The pull-out handle of a sweeping robot ends in a hand grip across two arms. The grip is made as two halves that meet on the arms' centre plane and are joined for good; design the lower half.

- Arms: aluminium tubes, 21.5 wide and 25.5 high with corners rounded by 2.5, 485 apart between centres. Each has a 3.3 pilot hole for a 4.2 tapping screw from below, 10 before its end.
- With the handle pushed in, a fixed collar on each arm ends 22 before the tube's end.
- With the handle folded, the robot's cover lies 21 below the centre plane.
- Load: 150 N by hand at the middle of the grip, in any direction.
- Bare or gloved hands, 5 to 40 °C; 2,000 a year.

Two shells welded together make a closed box, and that is what carries the hand. The box is 30 wide and 34 high with 4 mm walls, about 3,100 mm³ in its weaker direction. With 150 N in the middle of 485 mm, 18 N m, it sees about 6 MPa. PC-ABS has plenty in hand, and it welds well with ultrasound. But two flat joint faces would have no ridge to start the melt, so the weld would be patchy and the box couldn't be counted on. This half therefore has an energy director along the middle of both walls' joint faces: a ridge 1 mm wide and 0.5 mm high, with a 90 degree point. The upper half's faces stay flat. Spread over the 4 mm wall, the molten ridge makes a film of only 0.06 mm, so the halves still meet on the centre plane.

Each half is a U-shaped trough, 17 high. That leaves 4 mm over the folded robot's cover, enough for the two screw heads. Its ends begin 21 mm before the tubes' ends, 1 mm clear of the collars, and the 22 mm inside width takes the tubes closely.

The crosspiece bows rearward by about 11 mm, with corners of 38 mm radius on its centre line. The outer edges are rounded by 6.5 mm for the palm, and the inner ones by 2.5 so that the wall stays even. The sides have 0.75 degrees of draft from the joint. Two 4.5 mm holes take the screws into the tubes.

The model, in FreeCAD:

```python
"""Grip lower, drawn upside down: the joint lies at z = 0 and the underside at z = 17.

x = 0 is midway between the arms; y runs rearward, and the tubes end at y = 405.
The upper half is the same shape without the screw holes and the weld's ridges, so this one is made from it.
"""

import math
import FreeCAD as App
import Part
from FreeCAD import Vector

SIDES = (1, -1)  # left, right
HANDLE_X = 242.5


def outline(corners, grow=0, z=0):
    """A polygon with rounded corners, anticlockwise; a third number is that corner's own radius."""
    bends = []
    for before, corner, after in zip([corners[-1], *corners[:-1]], corners, [*corners[1:], corners[0]]):
        p = Vector(corner[0], corner[1], z)
        a = (p - Vector(before[0], before[1], z)).normalize()
        b = (Vector(after[0], after[1], z) - p).normalize()
        turn = a.cross(b).z
        p = p + (a - b) * (grow / turn)
        if len(corner) > 2:
            radius = corner[2] + grow
            length = radius * turn / (1 + a.dot(b))
            rise = radius / math.sqrt((1 + a.dot(b)) / 2) - radius
            middle = p + (b - a).normalize() * rise
            bends.append((p - a * length, middle, p + b * length))
        else:
            bends.append((p,))
    edges = []
    for bend, after in zip(bends, [*bends[1:], bends[0]]):
        if len(bend) == 3:
            edges.append(Part.Arc(*bend).toShape())
        edges.append(Part.LineSegment(bend[-1], after[0]).toShape())
    return Part.Wire(edges)


def pad(w, h, at=(0, 0)):
    x, y = at
    return [(x - w / 2, y - h / 2), (x + w / 2, y - h / 2), (x + w / 2, y + h / 2), (x - w / 2, y + h / 2)]


def prism(corners, amount, taper=0):
    inset = amount * math.tan(math.radians(taper))
    return Part.makeLoft([outline(corners), outline(corners, -inset, amount)], True, True)


GRIP_FROM = 384
GRIP_SCREW_Y = 395
GRIP_H = 17


def behind_front(shape):
    """The portion of a shape rearward of GRIP_FROM."""
    return shape.common(Part.makeBox(600, 150, 60, Vector(-300, GRIP_FROM, -20)))


def grip_plan(out):
    return [(HANDLE_X + out, 300), (HANDLE_X + out, 443 + out, 38 + out), (0, 457 + out, 2000), (-HANDLE_X - out, 443 + out, 38 + out), (-HANDLE_X - out, 300)]


def grip_body(depth=0, draft=0.75):
    height = GRIP_H - depth
    body = prism(grip_plan(15 - depth), height, draft).cut(prism(grip_plan(depth - 15), GRIP_H, -draft))
    edges = [e for e in body.Edges if abs(e.CenterOfMass.z - height) < 0.001 and e.CenterOfMass.y > 310]
    return body.makeFillet(6.5 - depth, edges)


def make_grip_upper():
    field = prism(grip_plan(15.5), 12, 0.75).common(prism(pad(100, 20, at=(0, 468)), 10, 3))  # the raised field at the rear
    body = grip_body().fuse(field).removeSplitter()
    return behind_front(body.cut(grip_body(4)))


def energy_director(out):
    """A ridge on a wall's joint face, 1 wide and 0.5 high, that melts into the upper half; its root is sunk in the wall."""
    tip, root = -0.5, 1
    path = Part.Wire([e for e in outline(grip_plan(out)).Edges if e.CenterOfMass.y > 310])
    x, y = grip_plan(out)[0]
    profile = Part.makePolygon([
        Vector(x, y, tip),
        Vector(x + root - tip, y, root),
        Vector(x - root + tip, y, root),
        Vector(x, y, tip),
    ])  # a 90 degree point
    return behind_front(path.makePipeShell([profile], True, False))


part = make_grip_upper()
part = part.multiFuse([energy_director(out) for out in (13, -13)]).removeSplitter()  # the middles of the outer and the inner wall
for s in SIDES:
    part = part.cut(Part.makeCylinder(4.5 / 2, GRIP_H, Vector(s * HANDLE_X, GRIP_SCREW_Y, 0)))

result = part.removeSplitter()
Part.show(result)
```
